Please design the coupling between a gearmotor and a robot's drive wheel. Each robot has two, so 4,000 a year.

Measure from the gearmotor's outer bearing face. The shaft is 6 mm in diameter and ends 12 out, with a flat along its last 10 mm that leaves 5.5 across. The bearing's inner ring is 8.2 outside; nothing may touch the ring around it. Four screw heads on a 28 circle reach 2.65 out.

The wheel's 3 mm web seats 10.5 out. It has a 12 mm bore and three screw holes for M3 on a 32 circle, and is screwed on from outside. Between the wheel's ribs there is room for a diameter of 42.

Peak torque is 0.5 N m in both directions, and the wheel carries up to about 120 N when someone leans over it. The bearings are small, so fitting must not press on them. Tyres get changed; the coupling should stay on the shaft.

Pressing a hub onto the shaft would send the force through the bearings. This one has a 6 H7 bore that slides on by hand, and two M4 set screws lock it, one of them on the shaft's flat.

It is turned from aluminium 6061. An 8 mm nose stops against the bearing's inner ring and sets the wheel's position without touching the outer one. Behind it the nose widens to 14, still inside the ring of screw heads.

The disc is 39 across and 7 thick. That clears the screw heads by 0.85 and gives the wheel's three M3 screws threads 7 deep. At their 16 mm radius, 0.5 N m is only 31 N in all. A spigot of 11.9, 2 high, centres the wheel.

The set screws enter radially, midway between wheel screws. Their holes are opened to 4.2 for the first 7 mm, so only the inner part is threaded.

The model, in CadQuery:

```python
"""Drive flange. Slides onto the gearmotor's shaft by hand; z = 0 is the wheel's seat."""

import math
import cadquery as cq

wheel_track = 166
hub_web = 3
flange_d, flange_t, spigot_d, spigot_h, spigot_play, nose_d, nose_root_d, lead_in = 39, 7, 12, 2, 0.1, 8, 14, 0.3
wheel_bolt_circle, wheel_bolt_angles = 32, (30, 150, 270)
set_screw_d = 4
set_screw_angles = (90, 210)
set_screw_way = (4.2, 7)
shaft_d = 6
pilot_h = 2
bracket_x = 69
wheel_bolts = [(wheel_bolt_circle / 2 * math.cos(math.radians(a)), wheel_bolt_circle / 2 * math.sin(math.radians(a))) for a in wheel_bolt_angles]

wheel_seat_x = (wheel_track - hub_web) / 2
nose_z = bracket_x + pilot_h - wheel_seat_x  # the flange's nose stops on the outer bearing's inner ring

spigot_r, (way_d, way_l) = (spigot_d - spigot_play) / 2, set_screw_way
shaft_r, flange_r = shaft_d / 2, flange_d / 2

flange = (
    cq.Workplane("XZ")
    .polyline([
        (shaft_r + lead_in, nose_z), (nose_d / 2, nose_z), (nose_d / 2, nose_z + 0.5), (nose_root_d / 2, -flange_t),
        (flange_r - lead_in, -flange_t), (flange_r, -flange_t + lead_in), (flange_r, -lead_in), (flange_r - lead_in, 0),
        (spigot_r, 0), (spigot_r, spigot_h - lead_in), (spigot_r - lead_in, spigot_h),
        (shaft_r + lead_in, spigot_h), (shaft_r, spigot_h - lead_in), (shaft_r, nose_z + lead_in),
    ])  # bore 6 H7
    .close()
    .revolve(360, (0, 0, 0), (0, 1, 0))
)
flange = flange.cut(cq.Workplane("XY").pushPoints(wheel_bolts).circle(3 / 2).extrude(-flange_t))  # M3

rim = cq.Workplane("YZ", origin=(flange_r, 0, -flange_t / 2))
set_screw = rim.circle(set_screw_d / 2).extrude(-(flange_r - 1))  # M4
way = rim.circle(way_d / 2).extrude(-way_l)
for angle in set_screw_angles:
    flange = flange.cut(set_screw.rotate((0, 0, 0), (0, 0, 1), angle))
    flange = flange.cut(way.rotate((0, 0, 0), (0, 0, 1), angle))

result = flange
```
